A driverless container vehicle looks round its corners with a scanning sensor in a pod. Design the pod's upright wall for one hand; 120 a year.

Datum: the middle of the pod's root plate, heights from the top of its floor.

- The root plate is upright and 146 wide. The wall is welded to it.
- The sensor's axis is 239 ahead of the plate and 222 outboard. It is 104 in diameter and 76 tall, and stands on a round shelf whose top is at 111. The shelf is welded inside the wall.
- Its beams leave between 16 and 62 above the shelf. It must see at least 200° round the corner with nothing in front of it.
- A lid closes the pod at 232 and carries another sensor of about 1 kg.
- Rain, salt and vibration.

The wall is one strip of 3 mm S235, laser-cut flat and rolled. Two flats leave the root plate's edges and run tangent into a round nose of 85 outside radius about the sensor's axis. That gives the shelf a round seat, and leaves 30 between the sensor and the wall.

The window is cut in the flat, before rolling. It runs from the shelf's level at 111 up to 196, so it clears the beams at 127 to 173. It takes in the whole round nose, about 192°, and 30 of each flat. From the sensor's axis that opens about 230°.

The wall is 232 high and fills the space between floor and lid. Above the window a band of 36 remains, which ties the two flats together under the lid. The 111 below it holds the shelf. Paint after welding keeps out the salt. But rain comes in at the open window and runs down behind the shelf to the floor, whose holes are all filled, so without a drain it would stand there. Each flat therefore has a notch 12 wide and 6 high in its lower edge, 50 from the root plate, cut along with the window.

CAD program (build123d, mm):

```python
"""Pod wall, drawn in the vehicle's coordinates: x ahead, y outboard, z up from the ground.
The brief's datum, on the root plate's front face and the floor's top, lies at x 7321, y 1223, z 1754."""

import functools
import math
import re
from build123d import *

STOP_BACK = 7315
POD_TIP, POD_R, POD_Y, POD_Z, POD_WINDOW, POD_T, POD_ROOT_T = (7560, 1445), 85, (1150, 1296), (1750, 1990), (1865, 1950), 3, 6
S235 = "mild steel S235"
BLACK = "#1d1f24 paint"
PIECES = {}


def listed(entry):
    """Enters the piece that a make_ function builds in the parts list."""
    def enter(make):
        name = re.sub(r"\bm(?=\d)", "M", make.__name__[5:].replace("_", " ").capitalize())
        PIECES[name] = entry if "bought" in entry else {"folder": make.__name__[5:], **entry}
        return functools.cache(make)
    return enter


def made(material, finish, **more):
    return listed({"material": material, "finish": finish, **more})


CUT = Mode.SUBTRACT


def spot(axis, point, level):
    u, v = point[:2]
    return {"X": (level, u, v), "Y": (u, level, v), "Z": (u, v, level)}[axis[-1]]


def toward(way):
    return Vector(spot(way, (0, 0), -1 if way[0] == "-" else 1)) if isinstance(way, str) else Vector(way).normalized()


def sketch_plane(axis, level):
    return {"X": Plane.YZ.offset(level), "Y": Plane.XZ.offset(-level), "Z": Plane.XY.offset(level)}[axis]


def polar(r, angle, centre=(0, 0)):
    return centre[0] + r * math.cos(math.radians(angle)), centre[1] + r * math.sin(math.radians(angle))


def closed(runs):
    """A face from runs of one point (a corner) or three (an arc), joined by straight lines."""
    edges = []
    for run, after in zip(runs, [*runs[1:], runs[0]]):
        if len(run) == 3:
            edges.append(Edge.make_three_point_arc(*run))
        if (Vector(run[-1]) - Vector(after[0])).length > 1e-6:
            edges.append(Edge.make_line(run[-1], after[0]))
    face = Face(Wire(edges))
    return face if face.normal_at().Z > 0 else -face


def outline(points):
    """A face through corners (u, v) or (u, v, radius)."""
    if isinstance(points, Face):
        return points
    runs = []
    for k, point in enumerate(points):
        here, r = Vector(point[:2]), point[2] if len(point) > 2 else 0
        back, on = ((Vector(p[:2]) - here).normalized() for p in (points[k - 1], points[(k + 1) % len(points)]))
        half = math.radians(back.get_angle(on)) / 2
        runs.append([here + back * (r / math.tan(half)), here + (back + on).normalized() * (r / math.sin(half) - r), here + on * (r / math.tan(half))] if r else [here])
    return closed(runs)


def prism(axis, points, start, end, mode=Mode.ADD):
    with BuildSketch(sketch_plane(axis, start)) as section:
        add(outline(points))
    extrude(section.sketch, amount=end - start, dir=toward(axis), mode=mode)


POD_ROOT = STOP_BACK + POD_ROOT_T
POD_AIM = math.degrees(math.atan2(POD_TIP[1] - sum(POD_Y) / 2, POD_TIP[0] - POD_ROOT))


def pod_walls():
    """The wall's outside: two flats that meet the round nose."""
    ends = [(POD_ROOT + POD_T * math.sin(math.radians(POD_AIM)), POD_Y[0]), (POD_ROOT, POD_Y[1] - POD_T)]
    aims = [math.degrees(math.atan2(POD_TIP[1] - y, POD_TIP[0] - x) + s * math.asin(POD_R / math.dist((x, y), POD_TIP))) for (x, y), s in zip(ends, (-1, 1))]
    return ends, [aims[0] - 90, POD_AIM, aims[1] + 90]


@made(S235, BLACK)
def make_pod_wall():
    ends, normals = pod_walls()
    inner = [polar(-POD_T, normals[k], end) for k, end in zip((0, 2), ends)]
    with BuildPart() as wall:
        prism("Z", closed([[ends[0]], [polar(POD_R, a, POD_TIP) for a in normals], [ends[1]], [inner[1]], [polar(POD_R - POD_T, a, POD_TIP) for a in reversed(normals)], [inner[0]]]), POD_Z[0] + 4, POD_Z[1] - 4)
        sills = [polar(30, normals[k] + s * 90, polar(POD_R, normals[k], POD_TIP)) for k, s in ((0, -1), (2, 1))]
        prism("Z", [polar(-20, normals[0], sills[0]), polar(60, normals[0], sills[0]), polar(200, POD_AIM - 35, POD_TIP), polar(200, POD_AIM + 35, POD_TIP), polar(60, normals[2], sills[1]), polar(-20, normals[2], sills[1])], *POD_WINDOW, CUT)
        for end, normal, s in zip(ends, normals[::2], (1, -1)):  # a drain in the foot of each flat
            prism("Z", [polar(out, normal, polar(along, normal + s * 90, end)) for along, out in ((50, -5), (62, -5), (62, 5), (50, 5))], POD_Z[0], POD_Z[0] + 10, CUT)
    return wall.part


result = make_pod_wall()
```
